On top of a robot's forearm lies a spring-loaded hose retractor. We need the carrier between the two, 400 a year.

Datum: elbow axis, x forward, y left, z up, arm level.
- The arm has flat pads at z 254, with M8 threads at x 130 and 460, y ±30.
- The retractor is a 100 mm tube along y 0, z 350, held in plastic clips at x 45 and 530. Each clip has two M6 screws, 26 apart along x; its height will be made to suit.
- A 25 mm guide bar for the hose lies along x at y 132, z 282 and reaches back to x −410. It is screwed on from the left with M8 at x −8 and 46.
- A hose bracket hangs underneath, screwed from above with M8 at x −4, y 24 and 60.

The hose pulls with up to 300 N along x, and 100 N sideways at the bar's end. Nuts can't be reached underneath.

One bent plate can carry all four neighbours, so nothing needs aligning. I laser cut it from 8 mm S235. That thickness gives the M6 and M8 screws a usable thread in the plate itself, since nuts can't be reached.

The flat part is 160 wide and 594 long, from x −24 to 570, and lies on the arm's pads. The clips' M6 threads run along y 0, 10 mm to the right of its middle.

At the left rear a wing, 90 mm long, is bent up by 90° on a 12 mm inside radius. Its outer face stands at y 120, so the 25 mm bar on it lies at y 132. A side force of 100 N at the bar's end, 402 mm from the nearer screw, makes 40 N m; over the 54 mm between the screws that is about 750 N on the farther one and, with the side force itself, about 840 N on the nearer one, which M8 threads in 8 mm of steel hold easily. Their holes begin only 4 mm above the bend, which would pull them oval, so these two are drilled and tapped after bending.

Four long slots between the clips, outside the arm's screws, take out 1.1 kg. Corners are rounded by 8 mm.

The model, in FreeCAD:

```python
"""Rail, drawn upside down: x is the brief's y, y is its x, and z points down from the plate's top face, which lies at the brief's z 262."""

import math
import FreeCAD as App
import Part
from FreeCAD import Vector

Y = Vector(0, 1, 0)
Z = Vector(0, 0, 1)
CLIP_SCREWS = (-13, 13)  # each of the retractor's clips stands on two M6, in line with the tube


def clear(thread):
    """ISO 273 medium clearance hole."""
    return {3: 3.4, 4: 4.5, 5: 5.5, 6: 6.6, 8: 9, 10: 11, 12: 13.5, 16: 17.5, 20: 22, 24: 26}[thread]


RAIL_X = (130, 460)
RAIL_SCREW_Y = 30
SADDLES = (45, 530)
GUIDE_SCREWS = (-8, 46)
BEND_R, BEND_K = 1.5, 0.43  # inside radius in thicknesses; neutral fibre


def allowance(t, angle):
    return math.radians(abs(angle)) * (BEND_R + BEND_K) * t


def slot(u, v0, v1, width, t):
    """A slot along y, with its end centres at v0 and v1."""
    r = width / 2
    a, b = Vector(u + r, v0, 0), Vector(u + r, v1, 0)
    c, d = Vector(u - r, v1, 0), Vector(u - r, v0, 0)
    wire = Part.Wire([
        Part.LineSegment(a, b).toShape(),
        Part.Arc(b, Vector(u, v1 + r, 0), c).toShape(),
        Part.LineSegment(c, d).toShape(),
        Part.Arc(d, Vector(u, v0 - r, 0), a).toShape(),
    ])
    return Part.Face(wire).extrude(Z * t)


def fold(plate, t, u, angle):
    """Folds a flat plate down about the bend line at x = u."""
    length = allowance(t, angle)
    u0, u1 = u - length / 2, u + length / 2
    hinge = Vector(u0, 0, -BEND_R * t)
    inner = plate.common(Part.makeBox(1000, 2000, 100, Vector(u0 - 1000, -1000, -50))).Solids[0]
    outer = plate.common(Part.makeBox(1000, 2000, 100, Vector(u1, -1000, -50))).Solids[0]
    section = max(inner.Faces, key=lambda f: f.CenterOfMass.x)
    bend = section.revolve(hinge, Y, angle)
    outer.translate(Vector(-length, 0, 0))
    outer.rotate(hinge, Y, angle)
    return inner.fuse(bend).fuse(outer).removeSplitter()


RAIL_SIDE, RAIL_BEND, RAIL_BAR, RAIL_EDGE, LOOP_SCREWS = 90, 112, 132, 158, (24, 60)
RAIL_T, CORNER_R = 8, 8

# Flat blank
outline = [(-70, -24), (RAIL_EDGE, -24), (RAIL_EDGE, 66), (RAIL_SIDE, 66), (RAIL_SIDE, 570), (-70, 570)]
points = [Vector(x, y, 0) for x, y in outline]
plate = Part.Face(Part.makePolygon(points + points[:1])).extrude(Z * RAIL_T)
plate = plate.makeFillet(CORNER_R, [e for e in plate.Edges if e.BoundBox.ZLength > RAIL_T / 2])

# Holes, tapped holes and slots
holes = [(s * RAIL_SCREW_Y, x, clear(8)) for x in RAIL_X for s in (-1, 1)] + [(u, -4, clear(8)) for u in LOOP_SCREWS]
tapped = [*[(0, x + v, 6) for x in SADDLES for v in CLIP_SCREWS], *[(RAIL_BAR, x, 8) for x in GUIDE_SCREWS]]
slots = [(u, *ends, width) for u, width in ((56, 26), (-50, 20)) for ends in ((80, 205), (285, 500))]
for u, v, d in holes + tapped:
    plate = plate.cut(Part.makeCylinder(d / 2, RAIL_T + 2, Vector(u, v, -1)))
for u, v0, v1, width in slots:
    plate = plate.cut(slot(u, v0, v1, width, RAIL_T))

result = fold(plate, RAIL_T, RAIL_BEND, 90)
Part.show(result)
```
